- Knocks clods off the tread of a rover's right front tyre before they are carried round.
- It is held only by the front end of a sill, a 25 mm square tube that runs fore and aft. Datum: the sill's end face, underside and centreline.
- One M6 bolt is available, upright through the sill, 9 mm behind its end face.
- Tyre: 330 mm in diameter at the middle of its rounded tread, and about 297 mm at the outermost knobs. Its tread reaches from 46 to 202 mm outboard of the sill's centreline. Its rearmost point is 8 mm ahead of the sill's end and 40 mm above the sill's underside.
- The bar must not touch the tyre.
- Load: about 50 N from a clod, back and up. One needed.

One bolt alone would let a bar swing round, so the section has to locate itself. A 20 x 20 x 3 angle does: one side lies under the sill and takes the bolt, and the other stands against the sill's end face and keeps the bar square. The clod's push, back and up, presses both sides against the sill's outer edge and levers the inner end away. The bolt, 12.5 mm in from that edge, holds it: 50 N x 111 / 12.5 is about 450 N at mid-tread, and 50 N x 184 / 12.5 about 740 N at the outermost knobs. An M6 tightened to 6 N m clamps with about 5 kN, which is ample against the push up. Against the push back the upright bolt holds only by friction, about 0.15 x 5 kN = 750 N: just enough even if all 50 N went back.

The bar is 247.5 mm long. It starts at the sill's inner face and runs 33 mm past the outer edge of the tread. The upright side is 3 mm thick, and its top edge comes closest to the tyre, with 6 to 7 mm between them at the middle of the tread; thicker clods are struck off there. The bar is straight and the tread rounded, so the gap grows to about 23 mm at the outermost knobs, and thinner clods than that stay on them.

50 N at mid-tread, 111 mm out from the sill, is 5.6 N m and less than 30 MPa in the angle; at the outermost knobs, 184 mm out, it is 9.2 N m and less than 50 MPa. It is sawn from 6061-T6 stock and drilled once, 12 mm from the heel.

The model, in OpenSCAD:

```openscad
// Side bar. Its upright leg lies against the end of the sill, so one bolt holds it square.
//
// x runs along the bar, with its outboard end at the lowest x; y points to the rear and z up.
// The sill's centreline is at x = -230, its end face at y = 3 and its underside at z = 3.

$fn = 96;

CLEAR_6 = 6.6;  // clearance hole for M6, ISO 273 medium
TUBE = 25;  // square frame tube
WALL = 3;
HALF = TUBE / 2;
SILL_Y = 230;
SILL_FRONT = 17;
SCRAPER = 20;  // angle behind the right front tyre
SCRAPER_END = -465;
SCRAPER_X = 8;
start = SCRAPER_END;
end = HALF - SILL_Y;
legs = [SCRAPER, SCRAPER];
thickness = WALL;
in_foot = [[-SILL_Y, SILL_FRONT + WALL - SCRAPER_X, CLEAR_6]];  // x, y, diameter
eps = 0.01;

module angle_profile() {
    square([legs[0], thickness]);
    square([thickness, legs[1]]);
}

module bar() {
    difference() {
        translate([start, 0, 0])
            rotate([90, 0, 90])
                linear_extrude(height = end - start)
                    angle_profile();
        for (h = in_foot)
            translate([h[0], h[1], -eps])
                cylinder(d = h[2], h = thickness + 2 * eps);
    }
}

bar();
```
